The last shaft of a small robot arm turns a phone clamp and carries its weight. Heights are from the lower face of the lower bearing, upward positive.

- Two 5 × 11 × 5 ball bearings, at 0 to 5 and 8 to 13 mm, with a spacer between their inner rings, which are 6.9 mm across. Their housing is 36 mm across and ends at 0.
- A bevel gear with a 5 mm bore rests on the upper bearing, from 13 to 22.9 mm. A 2 mm cross pin at 16.5 mm holds it and carries the shaft. Its teeth mesh 6.8 mm off the axis, at 22.2 mm.
- The clamp's top face lies at −4 mm. It has a 10.3 mm centring bore and four M3 screws from below, at (±13, ±6).
- Loads: 0.5 Nm of torque, and 5.9 N in any direction, acting 21.5 mm below the datum and up to 11 mm off the axis.
- Dry, indoors. 100 a year.

A 5 mm journal and a 36 mm tool flange are turned as one piece, so no joint between them can work loose or run out. The steel is free-cutting 11SMnPb30, blackened. Bending at the journal's root is at most 5.9 × 24.2 = 143 N·mm, or 12 MPa, and 0.5 Nm gives about 31 MPa of shear at the cross hole. The gear's teeth bend the journal harder: 500 / 6.8 = 74 N, acting 11.7 mm above the middle of the upper bearing, makes 866 N·mm there, or 71 MPa. This steel yields at about 300 MPa.

The flange is 3.5 mm thick, with four M3 threads right through. A spigot just under 10 mm centres the clamp. Above the flange, a 6.8 mm shoulder, 0.5 mm high, meets only the bearing's inner ring and keeps the flange off the fixed housing.

The journal is 5.005 mm, a light press in the bearings, and ends level with the gear. The gear rests on its bearing and cannot slide to meet a hole drilled beforehand. So the cross hole is drilled and reamed through gear and shaft together, after the shaft is pressed in. At 1.98 mm it grips the 2 mm pin.

The model, in CadQuery:

```python
"""Roll shaft. z = 0 lies 29 mm above the lower face of the lower bearing."""

import cadquery as cq


def both_sides(*points):
    return [(u, side * v) for u, v in points for side in (1, -1)]


SLIP = 0.04  # taken off a spigot that is pushed in by hand
MINI_FIT = 0.005  # added to the 5 mm journal, for a light press in the bearings
PIN_FIT = 0.02
START, EDGE = -34.5, 0.3  # lower end of the shaft; chamfer on its edges
SPIGOT, TOOL_Z = 10 - SLIP, -33  # each step: diameter and upper end
DISC, DISC_Z = 36, -29.5
SHOULDER, SHOULDER_Z = 6.8, -29
JOURNAL, JOURNAL_Z = 5 + MINI_FIT, -6
CROSS_PIN, CROSS_PIN_Z = 2, -12.5  # diameter and height; it goes through the bevel gear and this shaft, and the clamp hangs on it
TOOL_BOLTS = both_sides((13, 6), (-13, 6))


def step(diameter, z0, z1):
    return cq.Workplane("XY", origin=(0, 0, z0)).circle(diameter / 2).extrude(z1 - z0)


spigot = step(SPIGOT, START, TOOL_Z).faces("<Z").edges().chamfer(EDGE)
disc = step(DISC, TOOL_Z, DISC_Z).edges("%CIRCLE").chamfer(EDGE)
shoulder = step(SHOULDER, DISC_Z, SHOULDER_Z)
journal = step(JOURNAL, SHOULDER_Z, JOURNAL_Z).faces(">Z").edges().chamfer(EDGE)

tool_holes = (
    cq.Workplane("XY", origin=(0, 0, TOOL_Z))
    .pushPoints(TOOL_BOLTS)
    .circle(3 / 2)
    .extrude(DISC_Z - TOOL_Z)
)
cross_hole = (
    cq.Workplane("YZ", origin=(0, 0, CROSS_PIN_Z))
    .circle((CROSS_PIN - PIN_FIT) / 2)
    .extrude(JOURNAL, both=True)
)

shaft = disc.union(spigot).union(shoulder).union(journal).cut(tool_holes).cut(cross_hole)

result = shaft
```
